This block gives an underwater robot at least 1.3 litres of buoyancy near its tail, down to 60 m. It hangs in a pocket under the top plate, 203.6 x 75.6 mm, 40 mm deep, with 15 mm corner radii. From the pocket's middle, two M6 threads lie in its floor at ±36 mm along the length, and a handle's nut, whose 18 mm washer lies sunk in the floor, sticks out of it with its bolt end, by 9 mm in all, 59 mm along it and 7 mm to the left or the right, depending on the side of the robot. A second float will later be glued to the underside and is sized to follow this one. Eighty blocks are needed a year.

At 60 m the sea presses with 6 bar, so the block is rigid closed-cell PVC foam of 100 kg/m³, which bears about 20 bar and needs no skin or mould. The lightest grades would crush. It is milled from a slab.

The plan is 202 x 74 mm with 15 mm corners, 0.8 mm clear of the pocket on every side. A height of 104 mm leaves 64 mm below the plate and gives 1.5 litres. The foam's own 0.15 kg takes 0.15 litres off, and 1.36 litres of buoyancy remain. Under water the float presses itself into its pocket, so its two screws carry only weight in air. They pass through 8.5 mm holes, which forgive a misplaced thread.

The nut would keep the block off the pocket floor. A relief of 32 mm diameter and 12 mm depth clears the bolt's end by 3 mm. It lies on the centreline and is wide enough for a nut 7 mm to either side, so one shape serves both. It leaves just under 3 mm of foam beside the nearer screw hole, which is acceptable because that web carries nothing.

CAD program (build123d, mm):

```python
"""Tail float."""

from build123d import *

HANDLE_X = -318
HANDLE_SCREW = 88
FLOAT_T = 104
FLOAT_HOLE = 8.5
FLOAT_R = 15
FLOAT_WAY = 32
BLOCK_FLOATS = {  # size, middles, screws
    "Middle float": ((134, 156, FLOAT_T), [(-104, 0), (267, 0)], [(33, -46), (33, 46)]),
    "Tail float": ((202, 74, FLOAT_T), [(-289, -135), (-289, 135)], [(-36, 0), (36, 0)]),
    "Shoulder float": ((84, 96, FLOAT_T), [(396, -78), (396, 78)], [(0, -22), (0, 22)]),
    "Corner float": ((258, 188, 54), [(-211, -274), (-211, 274)], [(0, -72), (0, 72)]),
}
NUT_RELIEF, NUT_RELIEF_DEPTH = (HANDLE_X + HANDLE_SCREW - BLOCK_FLOATS["Tail float"][1][0][0], 0), 12  # in each tail float, for its handle's front nut
HIGH = (Align.CENTER, Align.CENTER, Align.MAX)


def at_z(points, z):
    return [Location((x, y, z)) for x, y, *_ in points]


def bores(places, d, depth, above=0):
    """Flat-bottomed or through holes, down each place's z."""
    with Locations(*[p * Location((0, 0, above)) for p in places]):
        Cylinder(d / 2, depth + above, align=HIGH, mode=Mode.SUBTRACT)


def block_float(size, _, screws):
    length, width, height = size
    with BuildPart() as block:
        with BuildSketch():
            RectangleRounded(length, width, FLOAT_R)
        extrude(amount=-height)
        bores(at_z(screws, 0), FLOAT_HOLE, height)
    return block.part


with BuildPart() as block:
    add(block_float(*BLOCK_FLOATS["Tail float"]))
    bores(at_z([NUT_RELIEF], 0), FLOAT_WAY, NUT_RELIEF_DEPTH)

result = block.part
```
